Please design the front of a pair of sport sunglasses. It carries a one-piece shield and both temples. Datum: centre of the shield's front face at its lower edge; y runs to the wearer, z up.

- Shield: 1.5 mm thick, front radius 96 mm, top at z 56.8. Top notch 5.5 mm wide, floor at z 53.55. Windows 5.6 mm wide at x ±36.7, z 51.8 to 53.55. Upper corners end 39.7 degrees round from the centre, from z 38.5 up. Keep its vents clear: x 11 to 43 each side, z 47.8 to 49.8.
- Temples: upright pivots at x ±67.85, y 38.5, on 1.6 mm screws. Fork slots 4.2 mm high centred on z 44, floor at y 42; ear faces at y 36.1 when open, out to x ±70, z 39 to 51.

The shield snaps in and out by hand from the front. Each temple tip (y 146, z 9) may be pulled outward with 2 N. Sweat, -20 to 55 °C. 50,000 a year.

The shield's catches depend on the frame keeping its size in sweat, so I use copolyester, injection moulded. The tool opens upright: grooves, tab and hinge bores then need no slides. The main walls have 1 degree of draft.

A bar 4 mm high and 4.8 mm deep runs behind the shield, above its vents. Spreading gives 2 x 142 / (4 x 4.8²/6) = 18 MPa, plus 7 MPa because the tips hang lower; yield is about 43. It ramps down to 12 mm high end blocks, with cored gussets under the ramps.

Two pegs carry the shield and stand 0.7 mm proud of its front. A tab hooks 1.4 mm over its notch, and lips cover its corners by 1.3 mm. The bar flexes to let them pass, and 0.15 mm of preload at the tab and two ribs stops rattle.

Each hinge tongue is 4 mm high, leaving 0.2 mm in the fork for the screw to close. The open ears stop on an undrafted land 0.9 mm wide at the outer edge, as far from the pivot as the block allows.

The part in FreeCAD (millimetres):

```python
"""Front frame."""

import math

import FreeCAD as App
import Part
from FreeCAD import Vector

DRAFT = 1
PLAY = 0.05  # between faces that lie on each other
GROOVE_PLAY = 0.1  # by which a groove is wider than the lens
NIP, CRUSH_R = 0.04, 0.6  # by which a seat pinches the lens; radius of a rib
PRELOAD = 0.15  # the brow is a spring, drawn so far into the lens
REACH = 100  # length of a cut that goes right through
LENS_R, LENS_T = 96, 1.5  # smoke-tinted in the melt, and hard coated
LENS_BACK = LENS_R - LENS_T
BROW_TOP, BROW_UNDER, BROW_ARCH, BROW_BACK, BROW_EDGE = 57, 53, 1.5, 89.4, 0.4
RAMP_TOP, RAMP_R = (55, 59.5), 3  # x where the brow ramps down
RAMP_UNDER = (48, 59)  # its underside falls sooner, as a gusset that carries the spread temples
BLOCK_TOP, BLOCK_BOTTOM, BLOCK_R = 51, 39, 4
BLOCK_FRONT, BLOCK_REAR = [(66, 24.8), (69.8, 30.4)], [(62.2, 28.9), (65.7, 35.6)]
BLEND_ANGLE = 29
LIP_ANGLE = 38.95
GROOVE_ANGLE = 40
LIP_R = 97.7
LIP_LEAD = (0.4, 0.6)  # lead-in for the lens's corner, along the lens and across it
SPRING_ANGLE, SPRING_TOP = 36, 52  # a rib on each ramp springs the lens against the barb and the lip
FACET_R, FACET_W, FACET_SLOPE = 94.6, 5, 35
CORING, CORING_W, CORING_H = [(63.6, 26), (67.4, 31)], 2.4, 8.5
GUSSET_CORING, GUSSET_CORING_W, GUSSET_CORING_H = (33, 37), 1.8, 12.5  # angles of its ends
TAB_W, TAB_H, TAB_PROUD, TAB_R, TAB_Z, TAB_DROOP = 5.5, 3.4, 1.3, 0.8, 53.4, 1
TAB_BARB, TAB_LEAD = 1.4, (1, 0.9)  # it hooks over the lens; run and rise of its lead-in
PEG_X, PEG_W, PEG_Z, PEG_H, PEG_PROUD, PEG_LEAD = 36.7, 4.6, 52.8, 1.5, 0.7, 0.6
HINGE_OUT, KNUCKLE_R, JOINT_Y, JOINT_GAP, STOP_W = 70, 2.15, 36.1, 0.5, 0.9
PIVOT = (HINGE_OUT - KNUCKLE_R, JOINT_Y + 2.4)
TONGUE_PROUD, JOINT_EDGE = 0.15, 0.3
TONGUE_Z = 44
TONGUE_H = 4
TONGUE_END = 3.1
TONGUE_LEAD = 0.4
HINGE_SCREW = (1.6, 0.35, 9, 2.5, 0.9, 0.4)
SCREW_PLAY = 0.1


def tan(angle):
    return math.tan(math.radians(angle))


def polar(radius, angle):
    """A point in plan, by its radius and angle about the lens's axis."""
    return Vector(radius * math.sin(math.radians(angle)), LENS_R - radius * math.cos(math.radians(angle)), 0)


def both_sides(*points):
    """The points and their mirror images."""
    return [Vector(side * x, y, z) for x, y, z in points for side in (1, -1)]


def mirrored(shape):
    """The shape's mirror image, on the other side of the frame."""
    return shape.mirror(Vector(0, 0, 0), Vector(1, 0, 0))


def edges_at(body, points):
    """The body's edges nearest to the points."""
    return [min(body.Edges, key=lambda edge: edge.distToShape(Part.Vertex(point))[0]) for point in points]


def polygon(points):
    """A face with these corners."""
    return Part.Face(Part.makePolygon(points + points[:1]))


def lens_rib(angle, top, press):
    """An upright rib that presses on the lens's back, chamfered on top."""
    profile = polygon([
        Vector(0, 0, 0),
        Vector(0, CRUSH_R, 0),
        Vector(0, CRUSH_R, top - CRUSH_R / 2),
        Vector(0, CRUSH_R / 2, top),
        Vector(0, 0, top),
    ])
    rib = profile.revolve(Vector(0, 0, 0), Vector(0, 0, 1), 360)
    return rib.translated(polar(LENS_BACK + press - CRUSH_R, angle))


def brow_knee(top, x):
    """Height at which the arch of the brow reaches x."""
    return top - BROW_ARCH * (x / RAMP_TOP[0]) ** 2


def lens_y(radius, x):
    """Where a circle about the lens's axis passes x."""
    return LENS_R - math.sqrt(radius**2 - x**2)


def frame_plan():
    """The frame from above, at its parting."""
    side = []

    # rear of the block, in arcs that run on from the brow
    start = polar(BROW_BACK, BLEND_ANGLE)
    heading = Vector(math.cos(math.radians(BLEND_ANGLE)), math.sin(math.radians(BLEND_ANGLE)), 0)
    for x, y in BLOCK_REAR:
        end = Vector(x, y, 0)
        length = (end - start).Length
        chord = (end - start) * (1 / length)
        through = start + (heading + chord) * (length / (2 * (1 + heading.dot(chord))))
        side.append(Part.Arc(start, through, end).toShape())
        start, heading = end, chord * (2 * heading.dot(chord)) - heading

    lip = [
        polar(LIP_R, LIP_ANGLE + math.degrees(LIP_LEAD[0] / LIP_R)),
        polar(LIP_R - LIP_LEAD[1], LIP_ANGLE),
        polar(LENS_R + GROOVE_PLAY, LIP_ANGLE),
        polar(LENS_R - NIP, GROOVE_ANGLE),
        polar(LENS_BACK - GROOVE_PLAY, GROOVE_ANGLE),
    ]

    # front of the block, its corner rounded by BLOCK_R
    outer = Vector(HINGE_OUT, BLOCK_REAR[1][1], 0)
    middle, corner = [Vector(x, y, 0) for x, y in BLOCK_FRONT]
    front = Part.Circle(corner, middle, lip[0])
    down = (corner - outer).normalize()
    inward = Vector(down.y, -down.x, 0) * BLOCK_R
    offset = corner + inward - front.Center
    along = offset.dot(down)
    run = math.sqrt(along**2 - offset.dot(offset) + (front.Radius - BLOCK_R) ** 2) - along
    centre = corner + inward + down * run
    round_start = centre - inward
    round_middle = centre + (corner - centre).normalize() * BLOCK_R
    round_end = centre + (centre - front.Center).normalize() * BLOCK_R
    side += [
        Part.LineSegment(start, outer).toShape(),
        Part.LineSegment(outer, round_start).toShape(),
        Part.Arc(round_start, round_middle, round_end).toShape(),
        Part.Arc(round_end, middle, lip[0]).toShape(),
    ]
    side += [Part.LineSegment(a, b).toShape() for a, b in zip(lip, lip[1:])]

    brow = Part.Arc(
        polar(BROW_BACK, -BLEND_ANGLE), Vector(0, LENS_R - BROW_BACK, 0), polar(BROW_BACK, BLEND_ANGLE)
    ).toShape()
    seat = Part.Arc(
        lip[-1], Vector(0, LENS_T - GROOVE_PLAY, 0), polar(LENS_BACK - GROOVE_PLAY, -GROOVE_ANGLE)
    ).toShape()
    return Part.Wire([brow] + side + [seat] + [mirrored(edge) for edge in reversed(side)])


def frame_front():
    """The frame from the front, as a prism that goes right through."""
    top, under = brow_knee(BROW_TOP, RAMP_TOP[0]), brow_knee(BROW_UNDER, RAMP_UNDER[0])
    end = [
        (RAMP_TOP[0], top),
        (RAMP_TOP[1], BLOCK_TOP),
        (REACH, BLOCK_TOP),
        (REACH, BLOCK_BOTTOM),
        (RAMP_UNDER[1] + BROW_EDGE, BLOCK_BOTTOM),
        (RAMP_UNDER[1], TONGUE_Z),
        (RAMP_UNDER[0], under),
    ]
    right = [Vector(x, REACH, z) for x, z in end]
    left = [Vector(-x, REACH, z) for x, z in end]
    edges = [Part.Arc(left[0], Vector(0, REACH, BROW_TOP), right[0]).toShape()]
    edges += Part.makePolygon(right).Edges
    edges += [Part.Arc(right[-1], Vector(0, REACH, BROW_UNDER), left[-1]).toShape()]
    edges += Part.makePolygon(left[::-1]).Edges
    front = Part.Face(Part.Wire(edges)).extrude(Vector(0, -2 * REACH, 0))

    ramps = both_sides((RAMP_TOP[0], 0, BROW_TOP), (RAMP_UNDER[0], 0, BROW_UNDER), (RAMP_UNDER[1], 0, TONGUE_Z))
    front = front.makeFillet(RAMP_R, edges_at(front, ramps))
    return front.makeFillet(RAMP_R / 2, edges_at(front, both_sides((RAMP_TOP[1], 0, BLOCK_TOP))))


def hollow(start, end, width, height):
    """A drafted slot from start to end, up from the bottom of the blocks."""
    along = (end - start).normalize()
    across = Vector(-along.y, along.x, 0)
    sections = []
    for rise in (0, height):
        r = width / 2 - rise * tan(DRAFT)
        a, b = [point + Vector(0, 0, BLOCK_BOTTOM + rise) for point in (start, end)]
        sections.append(Part.Wire([
            Part.LineSegment(a - across * r, b - across * r).toShape(),
            Part.Arc(b - across * r, b + along * r, b + across * r).toShape(),
            Part.LineSegment(b + across * r, a + across * r).toShape(),
            Part.Arc(a + across * r, a - along * r, a - across * r).toShape(),
        ]))
    return Part.makeLoft(sections, True, True)


def block_coring():
    """The hollows under the end blocks and their gussets."""
    block = [Vector(x, y, 0) for x, y in CORING]
    gusset = [polar((BROW_BACK + LENS_BACK) / 2, angle) for angle in GUSSET_CORING]
    coring = [hollow(*block, CORING_W, CORING_H), hollow(*gusset, GUSSET_CORING_W, GUSSET_CORING_H)]
    return coring + [mirrored(slot) for slot in coring]


def centre_tab():
    """It hooks over the floor of the lens's top notch; the back of its barb wedges the lens home."""
    top, low = TAB_Z + TAB_H, TAB_Z - TAB_BARB
    profile = [
        (LENS_T + 1, top),
        (-TAB_PROUD, top - TAB_DROOP),
        (-TAB_PROUD, low + TAB_LEAD[1]),
        (TAB_LEAD[0] - TAB_PROUD, low),
        (-PLAY, low),
        (NIP, TAB_Z),
        (LENS_T + 1, TAB_Z),
    ]
    tab = polygon([Vector(-TAB_W / 2, y, z) for y, z in profile]).extrude(Vector(TAB_W, 0, 0))
    return tab.makeFillet(TAB_R, edges_at(tab, both_sides((TAB_W / 2, LENS_T, top), (TAB_W / 2, LENS_T, TAB_Z))))


def peg():
    """The lens hangs on it; its chamfer lifts the lens as it goes on."""
    a, b = PEG_X - PEG_W / 2, PEG_X + PEG_W / 2
    front, back = LENS_R + PEG_PROUD, LENS_BACK - 1
    low, top = PEG_Z - PEG_H / 2, PEG_Z + PEG_H / 2
    corners = [Vector(x, lens_y(r, x), low) for x, r in ((a, front), (b, front), (b, back), (a, back))]
    body = polygon(corners).extrude(Vector(0, 0, PEG_H))
    y = lens_y(front, PEG_X)
    body = body.makeChamfer(PEG_LEAD, edges_at(body, [Vector(PEG_X, y, top)]))
    return body.makeChamfer(PEG_LEAD / 2, edges_at(body, [Vector(PEG_X, y, low)]))


def knuckle():
    """The hinge tongue, and the land that stops the open temple along both ears."""
    stop, root = HINGE_OUT - STOP_W, JOINT_Y - 1.5 * JOINT_GAP
    inner, end = PIVOT[0] - KNUCKLE_R, PIVOT[1] + TONGUE_END
    low, top = TONGUE_Z - TONGUE_H / 2, TONGUE_Z + TONGUE_H / 2
    tongue = Part.makeBox(2 * KNUCKLE_R + TONGUE_PROUD, end - root, TONGUE_H, Vector(inner, root, low))
    tongue = tongue.makeFillet(KNUCKLE_R, edges_at(tongue, [Vector(inner, end, TONGUE_Z)]))
    tongue = tongue.makeChamfer(TONGUE_LEAD, edges_at(tongue, [Vector(HINGE_OUT, end, z) for z in (low, top)]))
    bore = Part.makeCylinder((HINGE_SCREW[0] + SCREW_PLAY) / 2, REACH, Vector(PIVOT[0], PIVOT[1], 0))
    # a seat, without draft
    corners = [(HINGE_OUT, JOINT_Y), (stop, JOINT_Y), (stop - JOINT_GAP, root), (HINGE_OUT, root)]
    land = polygon([Vector(x, y, BLOCK_BOTTOM + BROW_EDGE) for x, y in corners])
    land = land.extrude(Vector(0, 0, BLOCK_TOP - BLOCK_BOTTOM - 2 * BROW_EDGE))
    return tongue.cut(bore).fuse(land).removeSplitter()


def make_frame():
    plan, rise = frame_plan(), BROW_TOP - TONGUE_Z + 1
    drafted = plan.makeOffset2D(-rise * tan(DRAFT), join=1).Wires[0]
    sections = [
        drafted.translated(Vector(0, 0, TONGUE_Z - rise)),
        plan.translated(Vector(0, 0, TONGUE_Z)),
        drafted.translated(Vector(0, 0, TONGUE_Z + rise)),
    ]
    frame = Part.makeLoft(sections, True, True)
    for side in (1, -1):
        frame = frame.fuse(lens_rib(side * SPRING_ANGLE, SPRING_TOP, PRELOAD))
    frame = frame.common(frame_front())

    rims = [
        Vector(0, LENS_R - r, z)
        for r, z in ((BROW_BACK, BROW_TOP), (BROW_BACK, BROW_UNDER), (LENS_BACK, BROW_TOP))
    ]
    rims += both_sides(*[(*BLOCK_FRONT[0], z) for z in (BLOCK_TOP, BLOCK_BOTTOM)])
    frame = frame.makeFillet(BROW_EDGE, edges_at(frame, rims))

    y, z = LENS_R - FACET_R, BLOCK_TOP + 2 * PLAY
    # facet on the end blocks
    facet = polygon([
        Vector(0, y, z),
        Vector(0, y - FACET_W, z),
        Vector(0, y - FACET_W, z - FACET_W * tan(FACET_SLOPE)),
    ]).revolve(Vector(0, LENS_R, 0), Vector(0, 0, 1), 360)
    frame = frame.cut(facet)

    r = LIP_R - 2 * LIP_LEAD[1]  # bevel on top of each lip's end
    lip = polar(r, LIP_ANGLE)
    lips = both_sides((lip.x, lip.y, BLOCK_TOP - (r - FACET_R) * tan(FACET_SLOPE)))
    frame = frame.makeChamfer(JOINT_EDGE, edges_at(frame, lips))

    for slot in block_coring():
        frame = frame.cut(slot)
    frame = frame.fuse(centre_tab())
    for feature in (peg(), knuckle()):
        frame = frame.fuse(feature).fuse(mirrored(feature))
    return frame


result = make_frame()
Part.show(result)
```
